- Middle shaft of a two-stage gearbox that drives the rear axle of a small electric vehicle. It takes torque from a gear wheel mounted on it and passes it to the axle's ring gear.
- Datum: the joint plane of the gear case, across the shaft.
- Bearings: two 6204 (20 x 47 x 14 mm), inner faces at -43 and +43 mm.
- Ring gear: spur, module 2.5, 71 teeth, 20°, face from -16 to +10 mm, axis 110 mm away.
- Mounted wheel: shrunk on, bore 24.96 mm with 0.5 mm chamfers, hub from +14 to +43 mm, teeth from +14 to +34 mm, reserve key 8 x 7 x 25 mm with its middle at +28.5 mm. It meshes at 62 mm radius, on the side away from the ring gear.
- Torque: 177 N m peak in both directions, 47 N m continuous, up to about 2030 rpm.
- Runs in oil mist; the bearings are sealed.
- 20 a year.

The centre distance leaves 17 teeth for this shaft: 2.5 x (17 + 71) / 2 = 110 mm. Their root circle is only 36 mm, so I cut them into the shaft; a separate pinion would have little metal left over a keyway.

The teeth run from -17 to +11 mm, 1 mm past the ring gear at each end. Beside them the shaft drops to 27 and 32 mm, below the root, so the hob runs out freely. The 32 mm part ends at +14 mm as the wheel's shoulder, and a 25 mm seat follows.

At peak, 177 N m on a 21.25 mm radius is 8.3 kN at the teeth. The bearing beside the wheel takes about 6.1 kN. At the start of the keyway, bending and torsion combine to about 180 MPa. At the wheel's shoulder they give about 160 MPa, before the notch of its inside corner is counted. A nearly square corner, of 0.1 mm, would raise that to about 680 MPa, and 16MnCr5 bears only some 500 MPa in reversed bending. So the inside corner of every step has a radius of 0.4 mm, which holds the peak at the wheel's shoulder to about 410 MPa; the chamfers of the wheel and the bearing rings clear it.

16MnCr5 is turned, keyway milled, hobbed and case-hardened for hard teeth over a tough core. The bearing seats are ground to 20.014 mm for a tight inner ring. The wheel's seat is ground too, to 25.00 mm, because hardening can distort it by as much as the 0.04 mm of its shrink fit. The grinding wheel's corner is dressed to 0.4 mm, so that it cuts no new notch at the shoulders.

The model, in CadQuery:

```python
"""Counter shaft."""

import math
import cadquery as cq

LEAD_IN = 0.5
TIGHT = 0.014
KEY_GRIP = 0.03
BEARINGS = {6204: (20, 47, 14)}  # bore, outside, width
KEYS = {8: (7, 4, 3.3)}  # DIN 6885 by width: height, depth in the shaft, depth in the hub
SLOW = (2.5, 17, 71)
BACKLASH = 0.15
BEARING_Y = 43
RING_Y = (-16, 10)
FAST_Y = (14, 34)
COUNTER_KEY = (8, 25, 28.5)
SHAFT_D = 25
STEP_RADIUS = 0.4  # clears the wheel's chamfer of 0.5 and the corners of the bearing rings


def teeth(plane, module, count, shift=0, lash=BACKLASH):
    """An involute spur gear of 20 degrees, with a tooth on +X."""
    pressure, pitch_r = math.radians(20), module * count / 2
    base, tip, root = pitch_r * math.cos(pressure), pitch_r + module * (1 + shift), pitch_r - module * (1.25 - shift)
    involute = lambda angle: math.tan(angle) - angle
    thick = (module * (math.pi / 2 + 2 * shift * math.tan(pressure)) - lash) / (2 * pitch_r) + involute(pressure)
    half = lambda r: thick - involute(math.acos(min(base / r, 1)))
    polar = lambda r, angle: (r * math.cos(angle), r * math.sin(angle))
    radii = [root + (tip - root) * k / 6 for k in range(7)]
    step = 2 * math.pi / count
    outline = plane.moveTo(*polar(root, -half(root)))
    for k in range(count):
        middle = k * step
        rising, falling = ([polar(r, middle + sign * half(r)) for r in radii] for sign in (-1, 1))
        outline = (
            outline.spline(rising[1:], includeCurrent=True)
            .threePointArc(polar(tip, middle), falling[-1])
            .spline(falling[-2::-1], includeCurrent=True)
            .threePointArc(polar(root, middle + step / 2), polar(root, middle + step - half(root)))
        )
    return outline.close()


def shaft_keyway(d, width, length, z):
    """DIN 6885 keyway with round ends on +X, its middle at z."""
    return (
        cq.Workplane("YZ", origin=(d / 2 - KEYS[width][1], 0, z))
        .slot2D(length - KEY_GRIP, width - KEY_GRIP, 90)
        .extrude(width)
    )


journal, width, low, high = BEARINGS[6204][0] + TIGHT, BEARINGS[6204][2], RING_Y[0] - 1, RING_Y[1] + 1
end = BEARING_Y + width
outline = [
    (0, -end),
    (journal / 2 - LEAD_IN, -end),
    (journal / 2, -end + LEAD_IN),
    (journal / 2, -BEARING_Y),
    (27 / 2 - LEAD_IN, -BEARING_Y),
    (27 / 2, -BEARING_Y + LEAD_IN),
    (27 / 2, low + 1),
    (32 / 2, low + 1),
    (32 / 2, FAST_Y[0] - LEAD_IN),
    (32 / 2 - LEAD_IN, FAST_Y[0]),
    (SHAFT_D / 2, FAST_Y[0]),
    (SHAFT_D / 2, BEARING_Y - LEAD_IN),
    (SHAFT_D / 2 - LEAD_IN, BEARING_Y),
    (journal / 2, BEARING_Y),
    (journal / 2, end - LEAD_IN),
    (journal / 2 - LEAD_IN, end),
    (0, end),
]
steps = [(journal, -BEARING_Y), (27, low), (32, high), (SHAFT_D, FAST_Y[0]), (journal, BEARING_Y)]  # diameter and height of each inside corner


def inside_corner(edge):
    return edge.geomType() == "CIRCLE" and any(
        abs(edge.radius() - d / 2) < 1e-3 and abs(edge.Center().z - z) < 1e-3 for d, z in steps
    )


shaft = cq.Workplane("XZ").polyline(outline).close().revolve(360, (0, 0), (0, 1))
pinion = teeth(cq.Workplane("XY", origin=(0, 0, low)), SLOW[0], SLOW[1]).extrude(high - low)
shaft = shaft.union(pinion).edges().filter(inside_corner).fillet(STEP_RADIUS)
shaft = shaft.cut(shaft_keyway(SHAFT_D, *COUNTER_KEY))

result = shaft
```
